Turned by a fingertip or by another gear, this input gear feeds 30 N mm into the cross-shaped shaft of a toy drive. Its mates are module 1 spur gears of 20° pressure angle on parallel shafts, and 12-tooth bevel gears with 45° pitch cones on shafts that cross its own at right angles, 8 mm from its middle on either side. The acetal shaft is 4.78 mm over ribs 1.83 mm thick; the gear must stay on by itself, yet push on and pull off by hand. It has 8 mm of room along the shaft, runs ungreased indoors in dry or damp air, and 500,000 are made a year.

A 45° pitch cone means equal tooth numbers, so the gear has 12 teeth. A spur band 3 mm wide and 13.5 mm across sits in the middle, and bevel teeth taper from it toward both faces, so a right-angle mate can run on either side.

At the 6 mm pitch radius the torque is 5 N on a tooth. Taken at the tip of the spur band alone, 2 mm above a root 1.3 mm thick, that bends it with 6 × 5 × 2 / (3 × 1.3²) = 12 MPa, which is light for acetal. Acetal also runs dry and keeps its size in damp air.

The cross hole carries the torque by shape. Friction only keeps the gear on: the hole is 0.05 mm tight over one pair of ribs and clear over the other. The hub is too thick to spring, so four 1 mm slits part it into jaws. Each lies under a tooth, where there is material to spare.

The injection mould opens along the axis and parts at one edge of the spur band, from which the bevel teeth taper away.

CAD program (CadQuery, mm):

```python
"""Gear."""

from math import acos, asin, atan, cos, pi, radians, sin, sqrt, tan
import cadquery as cq

GRID = 8
PLAY = 0.2  # a piece of whole units is this much shorter than its room on the grid
UNIT = GRID - PLAY
AXLE_D, RIB, RIB_R = 4.78, 1.83, 0.25  # the system's axles measure 4.75 to 4.80 over ribs of 1.80 to 1.85
GRIP = 0.05
TIP_ROOM, FLANK_ROOM = 0.08, 0.07  # at the other tips and the gripped ribs' flanks, which move in
SLIT_REACH, SLIT_W = 3.4, 1  # slits that let the thick hub spring
LEAD_IN = 0.15  # flare at both mouths of a gripping hole
GRIP_LAND = 0.75  # share of a gripping hole that runs straight, between its lead-ins
MODULE, PRESSURE_ANGLE = 1, 20
TEETH, BACKLASH, ROOT_R = 12, 0.1, 0.3
PITCH_R = MODULE * TEETH / 2
HALF_TOOTH = (pi * MODULE / 2 - BACKLASH) / (2 * PITCH_R)  # radians, on the pitch circle
GEAR_D, GEAR_ROOT_D, SPUR_W = 13.5, 9.5, 3
BEVEL_D, BEVEL_W, GEAR_FACE_D = 12.6, 6.2, 10
HUB_D = 7.8
ROOT_CONE, PITCH_CONE, TIP_CONE = 36.5, 45, 54  # apex one unit from the gear's middle


def mirrored(points):
    """Half a profile, followed by its mirror image."""
    return points + [(r, -z) for r, z in reversed(points)]


def rounded_tip(reach, width, half):
    """The arc between an arm's oval end and its flank, as three (along, across) points."""
    t = asin(half / width)
    for _ in range(30):
        normal = atan(reach / width * tan(t))
        t = asin((half - RIB_R + RIB_R * sin(normal)) / width)
    along, across = reach * cos(t) - RIB_R * cos(normal), half - RIB_R
    return [
        (along + RIB_R * cos(angle), across + RIB_R * sin(angle))
        for angle in (normal, (normal + pi / 2) / 2, pi / 2)
    ]


def oval_cross(grip, flare):
    """The section of a gripping hole: tighter than the axle along Y, and clear of it along X."""
    a, b = (AXLE_D + TIP_ROOM) / 2 + flare, (AXLE_D - grip) / 2 + flare
    x, y = (RIB + FLANK_ROOM) / 2 + flare, RIB / 2 + flare
    bend = RIB_R * (1 - sqrt(0.5))
    quarter = (
        rounded_tip(a, b, y)
        + [(x + RIB_R, y), (x + bend, y + bend), (x, y + RIB_R)]
        + [(across, along) for along, across in reversed(rounded_tip(b, a, x))]
    )
    quarters = [
        quarter,
        [(-px, py) for px, py in reversed(quarter)],
        [(-px, -py) for px, py in quarter],
        [(px, -py) for px, py in reversed(quarter)],
    ]
    ends = [(0, b), (-a, 0), (0, -b), (a, 0)]
    outline = cq.Workplane("XY").moveTo(*quarter[0])
    for k, (p, end) in enumerate(zip(quarters, ends)):
        outline = (
            outline.threePointArc(p[1], p[2])
            .lineTo(*p[3])
            .threePointArc(p[4], p[5])
            .lineTo(*p[6])
            .threePointArc(p[7], p[8])
            .threePointArc(end, quarters[(k + 1) % 4][0])
        )
    return outline.close().val()


def land_end(length):
    """How far a gripping hole runs straight on each side of its middle."""
    return GRIP_LAND * length / 2


def gripping_hole(length, grip=GRIP):
    """An oval cross hole along Z. The axle springs the wall round, which then grips from lead-in to lead-in."""
    sections = [
        oval_cross(grip, flare).moved(cq.Location((0, 0, z)))
        for flare, z in mirrored([(LEAD_IN, length / 2), (0, land_end(length))])
    ]
    return cq.Workplane(obj=cq.Solid.makeLoft(sections, True))


def polar(r, angle):
    """The point at a radius and an angle in radians."""
    return (r * cos(angle), r * sin(angle))


def toothed(flank, root_r):
    """A ring of teeth from one flank's (radius, angle) points; radial below them, rounded at the roots."""
    foot = flank[0][1]
    step = 2 * pi / TEETH
    outline = cq.Workplane("XY").moveTo(*polar(root_r, -foot))
    for k in range(TEETH):
        middle = k * step
        rising = [polar(r, middle - angle) for r, angle in flank]
        falling = [polar(r, middle + angle) for r, angle in reversed(flank)]
        outline = (
            outline.lineTo(*rising[0])
            .spline(rising[1:], includeCurrent=True)
            .lineTo(*falling[0])
            .spline(falling[1:], includeCurrent=True)
            .lineTo(*polar(root_r, middle + foot))
            .threePointArc(polar(root_r, middle + step / 2), polar(root_r, middle + step - foot))
        )
    face = cq.Face.makeFromWires(outline.close().val())
    roots = [v for v in face.Vertices() if v.Center().Length < root_r + 0.01]
    return face.fillet2D(ROOT_R, roots)


def spur_outline():
    """Involute teeth, for a mate on a parallel shaft."""
    base_r = PITCH_R * cos(radians(PRESSURE_ANGLE))

    def involute(r):
        roll = acos(base_r / r)
        return tan(roll) - roll

    radii = (base_r, PITCH_R, BEVEL_D / 2, GEAR_D / 2, PITCH_R + MODULE)
    return toothed([(r, HALF_TOOTH + involute(PITCH_R) - involute(r)) for r in radii], GEAR_ROOT_D / 2)


def bevel_outline():
    """Spherical involute teeth, for a mate at a right angle, where their cones cross the middle plane."""
    root, pitch, tip = map(radians, (ROOT_CONE, PITCH_CONE, TIP_CONE))
    base = asin(sin(pitch) * cos(radians(PRESSURE_ANGLE)))

    def involute(cone):
        # rounding may put the base cone's own ratio just above one
        roll = acos(min(1, cos(cone) / cos(base)))
        return roll / sin(base) - atan(tan(roll) / sin(base))

    cones = [base + (tip - base) * k / 5 for k in range(6)]
    return toothed([(GRID * tan(c), HALF_TOOTH + involute(pitch) - involute(c)) for c in cones], GRID * tan(root))


tips = [(GEAR_D / 2, SPUR_W / 2), (BEVEL_D / 2, SPUR_W / 2), (BEVEL_D / 2, BEVEL_W / 2),
        (GEAR_FACE_D / 2, UNIT / 2), (0, UNIT / 2)]

# Bevel teeth taper toward both faces, down to the hub
bevel = bevel_outline()
sections = [
    bevel.scale(1 - abs(z) / GRID).moved(cq.Location((0, 0, z))).outerWire()
    for z in (-UNIT / 2, 0, UNIT / 2)
]
gear = cq.Workplane(obj=cq.Solid.makeLoft(sections, True))
gear = gear.union(cq.Workplane("XY").cylinder(UNIT, HUB_D / 2))

# The spur gaps run straight through them
spur = spur_outline()
upper, lower = [cq.Workplane(obj=cq.Solid.extrudeLinear(spur, cq.Vector(0, 0, h))) for h in (UNIT, -UNIT)]
gear = gear.intersect(upper.union(lower))

# The tips step down beside the spur band and are chamfered at the faces
blank = (
    cq.Workplane("XZ")
    .polyline(mirrored(tips))
    .close()
    .revolve(360, (0, 0, 0), (0, 1, 0))
    .rotate((0, 0, 0), (0, 0, 1), 180 / TEETH)
)
gear = gear.intersect(blank)
gear = gear.cut(gripping_hole(UNIT))

# Four slits, each under a tooth, part the hub into springy jaws
slit = cq.Workplane("XY", origin=(0, 0, -UNIT)).slot2D(2 * SLIT_REACH, SLIT_W).extrude(2 * UNIT)
gear = gear.cut(slit.union(slit.rotate((0, 0, 0), (0, 0, 1), 90)))

result = gear
```
